- Carries the contact spring under one pole of a vacuum breaker, and lifts it 12 mm to close the contacts.
- Heights are from the crank pin below, contacts open.
- Pin eye: its M12 x 1.75 shank is threaded from 14.5 to 38 mm and takes a lock nut 6 mm high.
- Spring: 30.7 mm outside, 145 N/mm, 78 mm free. It must stand from 36 to 104 mm, already compressed.
- Push rod's foot: 31.6 mm across, on the spring from 104 to 110 mm. It sinks 3 mm further when closed.
- Retaining ring above the foot: M36 x 1.5, 10 mm high.
- Plastic guide: 42.2 mm bore, fixed from 73 to 91 mm.
- Room: 45 mm diameter.
- The spring's 3 mm travel is set from below, in steps under 0.25 mm.
- Load 1,900 N, 10,000 times; an outdoor box where damp can condense.
- 6,000 a year.

The spring must press fully from the first touch, so the cup holds it compressed by 10 mm: 145 x 10 = 1,450 N. The ring screws down onto a shoulder between the 32 mm bore and the M36 thread, and that shoulder sets the spring's length without measuring.

The bore gives the rod's foot 0.4 mm of play. Outside, 41.9 mm runs in the guide with 0.3 mm. The thinnest wall, at the thread's relief, is 2.7 mm. It holds the spring while the contacts are open: 1,450 N / 332 mm² = 4 MPa, so the fits decide the size and not the load.

The 10 mm floor is tapped M12 for the eye. Turning the cup on that shank sets the travel. Eight 5 mm holes round the floor take a tommy bar, and each step moves the cup 1.75 / 8 = 0.22 mm. They are 10 mm deep, which leaves 5 mm of steel to the thread, and they stay below the guide.

But for the tommy holes it is all bores and threads on one axis, so it is turned from C45 bar, then zinc plated against the damp.

The part in CadQuery (millimetres):

```python
"""Spring cup.

Z = 0 is its underside, 26 mm above the crank pin with the contacts open.
POT_FROM, ROD_FOOT_Z and POT_RING_Z are heights from a level 124 mm below that pin.
"""

import cadquery as cq

RUN = 0.05
POT_D = 42
POT_BORE = 32
POT_FROM = 150
POT_FLOOR = 10
POT_THREAD = 36
POT_RELIEF = 3
POT_RING_H = 10
TOMMY_HOLES, TOMMY_D, TOMMY_DEPTH = 8, 5, 10  # a tommy bar turns the cup on its eye's M12 shank to set the wipe, 0.22 from hole to hole
CONTACT_SPRING = (30.7, 6, 68, 6)
ROD_FOOT_HEAD = 6
ROD_FOOT_Z = POT_FROM + POT_FLOOR + CONTACT_SPRING[2]
POT_RING_Z = ROD_FOOT_Z + ROD_FOOT_HEAD


def spring_cup_blank():
    floor, top, outside, thread, relief = POT_FROM + POT_FLOOR, POT_RING_Z + POT_RING_H, POT_D / 2 - RUN, POT_THREAD / 2, POT_RING_Z + POT_RELIEF
    return (
        cq.Workplane("XZ", origin=(0, 0, -POT_FROM))
        .polyline([(0, POT_FROM), (outside, POT_FROM), (outside, top), (thread, top), (thread, relief), (thread + 0.25, relief),
                   (thread + 0.25, POT_RING_Z), (POT_BORE / 2, POT_RING_Z), (POT_BORE / 2, floor), (0, floor)])
        .close()
        .revolve(360, (0, 0, 0), (0, 1, 0))
        .edges("%CIRCLE")
        .edges(cq.selectors.RadiusNthSelector(-1))
        .fillet(1)
    )


def make_spring_cup():
    cup = spring_cup_blank().faces("<Z").workplane().hole(12)  # tapped M12
    tommy = (
        cq.Workplane("YZ", origin=(POT_D / 2 - TOMMY_DEPTH, 0, POT_FLOOR / 2))
        .circle(TOMMY_D / 2)
        .extrude(2 * TOMMY_DEPTH)
    )
    for i in range(TOMMY_HOLES):
        cup = cup.cut(tommy.rotate((0, 0, 0), (0, 0, 1), i * 360 / TOMMY_HOLES))
    return cup


result = make_spring_cup()
```
